This hub joins two folding blades to a drone motor that turns at up to 4,500 rpm. Datum: the motor's top face, on its axis.

- Motor: four M3 threads on a 31 mm circle, at 45° to the line of the pivots. The shaft's head, 16 mm wide, stands 2 mm proud.
- Pivots: steel sleeves of 10.03 mm, 25 mm to each side, pressed in from below. Their heads are 12.6 × 1.8 mm, and start 6 mm under the blade stack.
- Blade stack: 10.7 mm high, with a spring and washer of 1.2 mm under the blade. A tie plate lies on top and joins the sleeves.
- Blade roots are 28 mm wide with flat flanks 14 mm from the pivot. The hub must stop them 90° to either side.
- Loads: 2.9 kN outward per blade, half of it through the hub; 150 N lift; 5 N m.
- 800 a year, outdoors.

Pivot places and flatness decide how well the propeller runs, so the hub is milled from 6061-T6.

A 5 mm flange takes the four M3 screws. Their heads are 3 mm high and end at 8 mm, so I put the blade seats at 8 mm too. Spring and washer lift the blades another 1.2 mm, and they swing over the heads freely. Recesses of 13 × 2 mm underneath hide the sleeve heads, and one of 16.1 × 2.5 mm clears the shaft's.

Between the blades stands a post, 12 × 21.9 mm and as high as the stack. Its faces are 14.05 mm from the pivots, so a blade's flat flank meets them at 90° either way. The post also supports the tie plate.

The 10 mm bores hold the sleeves with 0.03 mm of press. Across an eye, 1,450 N on about 138 mm² gives 11 MPa.

CAD program (build123d, mm):

```python
"""Propeller hub."""

from math import cos, radians, sin
from build123d import *

CLEAR = {3: 3.4, 4: 4.5, 5: 5.5}
SHAFT_HEAD_D = 16
HUB_D, HUB_FLANGE, HUB_PCD, HUB_SEAT, HUB_WEB, HUB_R, HUB_RECESS, PIVOT_AT = 40, 5, 31, 8, 12, 5, 2.5, 25
PAD_D = 28
PAD_T = 9
PIVOT_D = 10
WASHER_T = 0.5
PIVOT_HEAD_D = 13
PIVOT_HEAD_T = 2
DISC_GAP = 0.7
POST_H = PAD_T + 2 * WASHER_T + DISC_GAP
ADD, CUT = Mode.ADD, Mode.SUBTRACT
FROM_BASE = (Align.CENTER, Align.CENTER, Align.MIN)


def block(x, y, z, mode=ADD):
    """A box between the limits x, y and z; a single number is a width about the axis."""
    spans = [sorted(v) if isinstance(v, tuple) else (-v / 2, v / 2) for v in (x, y, z)]
    with Locations(tuple((a + b) / 2 for a, b in spans)):
        Box(*(b - a for a, b in spans), mode=mode)


def holes(d, points, z0, z1):
    with Locations(*[(x, y, min(z0, z1)) for x, y in points]):
        Cylinder(d / 2, abs(z1 - z0), align=FROM_BASE, mode=CUT)


def bolt_circle(d, count=4, start=45):
    return [(d / 2 * cos(a), d / 2 * sin(a)) for a in (radians(start + 360 * k / count) for k in range(count))]


def dog_bone():
    with BuildSketch(mode=Mode.PRIVATE) as outline:
        Rectangle(HUB_WEB, 2 * PIVOT_AT)
        with Locations((0, -PIVOT_AT), (0, PIVOT_AT)):
            Circle(PAD_D / 2)
        fillet([v for v in outline.vertices() if abs(v.Y) < PIVOT_AT - 1], HUB_R)
    return outline.sketch


with BuildPart() as part:
    with BuildSketch() as flange:
        Circle(HUB_D / 2)
        with Locations((0, -PIVOT_AT), (0, PIVOT_AT)):
            Circle(PAD_D / 2)
        fillet([v for v in flange.vertices() if 1 < abs(v.Y) < PIVOT_AT - 1], HUB_R)
    extrude(amount=HUB_FLANGE)
    extrude(dog_bone(), HUB_SEAT, dir=(0, 0, 1))
    block(HUB_WEB, 2 * PIVOT_AT - PAD_D - 0.1, (HUB_SEAT, HUB_SEAT + POST_H))
    holes(SHAFT_HEAD_D + 0.1, [(0, 0)], 0, HUB_RECESS)
    holes(CLEAR[3], bolt_circle(HUB_PCD), 0, HUB_FLANGE)
    holes(PIVOT_D, [(0, -PIVOT_AT), (0, PIVOT_AT)], 0, HUB_SEAT)
    holes(PIVOT_HEAD_D, [(0, -PIVOT_AT), (0, PIVOT_AT)], 0, PIVOT_HEAD_T)

result = part.part
```
